A drone of 18.1 kg stands on two legs, each splayed 13 degrees and ending in a skid; this part is the leg between hub bracket and skid fitting. Along the leg from the hub's underside, the bracket's 25.5 mm socket runs from 6 to 72 mm, with an M4 cross bolt at 60 mm in the plane of the splay. The skid fitting's socket, also 25.5 mm, runs from 287.7 to 326.2 mm, and the skid's axis is at 337.7 mm. A flat landing at three times the weight puts 267 N upward on each skid. The legs work in salt air, and every gram counts against payload. Make 400 a year.

The sockets settle the outside at 25.4 mm and the length at 320 mm, which leaves the wall and the alloy to choose. Because of the splay, the landing force acts 60 mm to the side of the bracket's mouth: 267 N × 60 mm = 16 N m.

A 0.9 mm wall has a section modulus of 410 mm³, so bending is 39 MPa and the axial load adds 4. 6061-T6 yields at about 276 MPa. The tube weighs 60 g.

The 4.2 mm bolt hole lies 54 mm from the upper end and cuts the most stressed fibres. It sits inside the socket, where the moment has already dropped by about a fifth, so the nominal stress there is no more than a few MPa higher. Straight stock sawn to length needs only that one drilling, and anodising protects it from salt.

The part in FreeCAD (millimetres):

```python
"""Leg tube. Its lower end, in the skid fitting, is z = 0, and the hub lies toward +z."""

import math

import FreeCAD as App
import Part
from FreeCAD import Vector

HUB_Z, HUB_GAP, PLATE_T = 362, 36, 3
HUB_FLOOR = HUB_Z - HUB_GAP / 2
HUB_UNDER = HUB_FLOOR - PLATE_T
LEG_SPLAY = 13
LEG_D = 25.4
LEG_WALL = 0.9
SKID_Z = 12
LEG_SPAN = (HUB_UNDER - SKID_Z) / math.cos(math.radians(LEG_SPLAY))
LEG_SEAT = 6
LEG_BOLT_Z = -60
TEE_SEAT = 11.5
LEG_L = LEG_SPAN - LEG_SEAT - TEE_SEAT


def tube(d, wall, length):
    outer = Part.makeCylinder(d / 2, length)
    inner = Part.makeCylinder(d / 2 - wall, length)
    return outer.cut(inner)


LEG_HOLE, LEG_HOLE_Z = 4.2, LEG_SPAN + LEG_BOLT_Z - TEE_SEAT

hole = Part.makeCylinder(
    LEG_HOLE / 2, LEG_D + 2, Vector(-(LEG_D + 2) / 2, 0, LEG_HOLE_Z), Vector(1, 0, 0)
)

result = tube(LEG_D, LEG_WALL, LEG_L).cut(hole)
Part.show(result)
```
